- Body of a robotic mower's drive wheel, between a steel driver in the hub and a soft tread.
- Datum: wheel axis and middle plane, outward positive, in mm.
- Driver: hexagon, 18 across flats, from −15 to +10; it brings 4.5 Nm in both directions.
- The 11.5 shaft end reaches +15.5, where a screw clamps an 18 washer on it.
- A cap, 36 where it enters and 44 outside, covers the screw.
- Tread: 46 wide, 190 diameter at the roots of its spikes. It needs at least 5 of thickness there and must not slip round.
- A flat cover closes the inner side, with five 4.2 screws on a 58 radius, seated at −12.5.
- At most 43 N at rest, half the weight of the 8.8 kg mower, and 150 N in a shock; wet grass and sun.
- Made 60,000 times a year.

Pressure from the driver settles the hub. At 4.5 Nm the hexagon's six faces press with about 2 MPa, which glass-filled polypropylene carries. The wheel is moulded directly round the steel, with at least 3 mm of plastic about it, so there is no play to hammer out.

A face disc 3.5 mm thick joins hub and rim. Five ribs behind it carry the load, and the cover's screw bosses stand on them. Five slots and five sectors, 8 mm deep, shape the face between the spokes.

The rim has 88 mm radius, which leaves 7 mm for the tread under its spike roots. Twelve keys stand 1.3 mm proud of it and stop the tread from turning even if its bond fails.

The hub's centre is level with the shaft's end, so the washer clamps on steel and the plastic does not creep under the screw. Everything draws along the axis, without side cores.

The model, in build123d:

```python
"""Wheel."""

import math
from build123d import *

WALL = 3.5                  # large mouldings
PLATE = 3                   # glass-filled mouldings of the mechanism
RIB = 2
DRAFT = 1.5
BOSS_D = 8.4
PILOT_D = 3.4
FACE_R = 85
RIM_R = 88
WHEEL_Y, WHEEL_W = 162, 46
SPOKES, POCKET_DEPTH = 5, 8
SLOT = [(27, -9, 2.5), (74, -6, 2.5), (74, 6, 2.5), (27, 9, 2.5)]
SECTOR = [(33, 0, 2.5), (69, -31, 2.5), (75.5, -12, 45), (75.5, 12, 45), (69, 31, 2.5)]
TREAD_LIP, RIM_KEYS = 3, 12
COVER_T, COVER_SCREW_R, COVER_WELL = 2.5, 58, 8
DRIVER_FLATS = 18
DRIVER_L = 25
HUB_FLOOR, CAP_SEAT_D = 13.5, 36
HUB_SEAT = 15.5
SHAFT_FLATS_Y = 147
SHAFT_END_D = 11.5


def tan(degrees):
    return math.tan(math.radians(degrees))


def polar(r, degrees, centre=(0, 0)):
    return centre[0] + r * math.cos(math.radians(degrees)), centre[1] + r * math.sin(math.radians(degrees))


def box(x, y, length, width, r):
    return [(x + i * length / 2, y + j * width / 2, r) for i, j in ((-1, -1), (1, -1), (1, 1), (-1, 1))]


def outline(corners, z=0, inset=0):
    """A closed outline through corners (x, y) or (x, y, radius), moved inward by inset."""
    points = [Vector(c[0], c[1], z) for c in corners]
    sense = math.copysign(1, sum(a.cross(b).Z for a, b in zip(points, points[1:] + points[:1])))
    bends = []
    for k, (corner, point) in enumerate(zip(corners, points)):
        into, out = (point - points[k - 1]).normalized(), (points[(k + 1) % len(points)] - point).normalized()
        turn = math.atan2(into.cross(out).Z, into.dot(out))
        point += Vector(-(into + out).Y, (into + out).X) * (sense * inset / (1 + into.dot(out)))
        r = max(corner[2] - inset * sense * math.copysign(1, turn), 0.4) if len(corner) > 2 else 0
        reach = r * abs(math.tan(turn / 2))
        bends.append((point - into * reach, point + (out - into).normalized() * (r / math.cos(turn / 2) - r), point + out * reach, r))
    edges = []
    for (start, middle, end, r), following in zip(bends, bends[1:] + bends[:1]):
        edges += [Edge.make_three_point_arc(start, middle, end)] if r else []
        edges.append(Edge.make_line(end, following[0]))
    return Wire(edges)


def stepped(corners, steps):
    """A solid through copies of an outline at (height, inset)."""
    return Solid.make_loft([outline(corners, z, inset) for z, inset in steps], ruled=True)


def drafted(corners, z0, z1, inset=0, draft=DRAFT):
    """A prism that narrows from z0 toward z1."""
    return stepped(corners, [(z0, inset), (z1, inset + abs(z1 - z0) * tan(draft))])


def turned(profile, at=(0, 0), arc=(0, 360)):
    """A solid of revolution about an upright axis, from (radius, height) points."""
    return Pos(*at) * Rot(0, 0, arc[0]) * Solid.revolve(Plane.XZ * Face(outline(profile)), arc[1] - arc[0], Axis.Z)


def taper(at, z0, z1, d, draft=0.5):
    """A round boss or hole, d across at z0, that narrows toward z1; a negative draft widens it."""
    return turned([(0, z0), (d / 2, z0), (d / 2 - abs(z1 - z0) * tan(draft), z1), (0, z1)], at)


def rod(at, z0, z1, d):
    return taper(at, z0, z1, d, 0)


def boss(at, tip, root, d=BOSS_D):
    return taper(at, tip, root, d, -0.5)


def pilot(at, mouth, end, d=PILOT_D):
    return taper(at, mouth, end, d + 0.1, 0.5)


def rib(a, b, tip, root, t=RIB, draft=0.5):
    """A wall from a to b in plan, t thick at its free edge."""
    way = Vector(b[0] - a[0], b[1] - a[1])
    wall = drafted(box(way.length / 2, 0, way.length, t, 0.6), tip, root, draft=-draft)
    return Pos(*a) * Rot(0, 0, math.degrees(math.atan2(way.Y, way.X))) * wall


def spun(shape, count, start=0):
    return [Rot(0, 0, start + 360 * k / count) * shape for k in range(count)]


def circle_of(r, count, start=0, centre=(0, 0)):
    return [polar(r, start + 360 * k / count, centre) for k in range(count)]


def within(body, shapes):
    return [s for shape in shapes for s in (shape & body).solids()]


def cut(shapes):
    add(shapes, mode=Mode.SUBTRACT)


COVER_SCREWS = circle_of(COVER_SCREW_R, SPOKES, 90)


def pockets(depth):
    """The slots and sectors between the paired spokes, grown by depth."""
    sunk = lambda corners: drafted(corners, WHEEL_W / 2 - 1 * bool(depth), WHEEL_W / 2 - POCKET_DEPTH - depth, -depth, 8)
    return spun(sunk(SLOT), SPOKES, -90) + spun(sunk(SECTOR), SPOKES, 90)


def rim_keys():
    side = WHEEL_W / 2
    return spun(drafted(box(RIM_R, 0, 2.6, 3, 0.6), COVER_T - side, side - TREAD_LIP - 2, draft=0.5), RIM_KEYS)


DRIVER_Z = (SHAFT_FLATS_Y - WHEEL_Y, SHAFT_FLATS_Y - WHEEL_Y + DRIVER_L)


def hexagon(flats):
    return [(*at, 1) for at in circle_of(flats / math.sqrt(3), 6)]


side, (hub_foot, hub_top) = WHEEL_W / 2, DRIVER_Z
back, floor = COVER_T - side, side - POCKET_DEPTH - 1
with BuildPart() as wheel:
    add(turned([(0, side), (FACE_R, side), (FACE_R, side - TREAD_LIP), (RIM_R - 0.4, side - TREAD_LIP), (RIM_R, back), (FACE_R - 0.2, back),
                (FACE_R - 0.7, side - 6), (FACE_R - 2.9, side - 5.5), (FACE_R - 3, side - WALL), (0, side - WALL)]))
    add(rim_keys())
    add(pockets(2.6))
    add([boss((0, 0), hub_top, side - 1, CAP_SEAT_D + 5), drafted(hexagon(DRIVER_FLATS), hub_foot, hub_top + 1, -PLATE, -0.6)])
    inside = turned([(0, -side), (FACE_R + 2, -side), (FACE_R + 2, side - 5), (FACE_R - 2, side - 4), (FACE_R - 2, side), (0, side)])
    add(within(inside, spun(rib((DRIVER_FLATS / 2 + 2, 0), (FACE_R + 1, 0), back + COVER_WELL + 1, side - 1), SPOKES, 90)))
    add([boss(at, back + COVER_WELL, floor) for at in COVER_SCREWS])
    cut([*pockets(0), taper((0, 0), side, HUB_FLOOR, CAP_SEAT_D)])
    add(boss((0, 0), HUB_SEAT, HUB_FLOOR - 1, 16))
    cut([rod((0, 0), hub_top, HUB_SEAT, SHAFT_END_D + 0.2), drafted(hexagon(DRIVER_FLATS), hub_foot, hub_top, draft=0)])     # the washer clamps the shaft's end, not the plastic
    cut([pilot(at, back + COVER_WELL, floor - 1.5) for at in COVER_SCREWS])

result = wheel.part
```
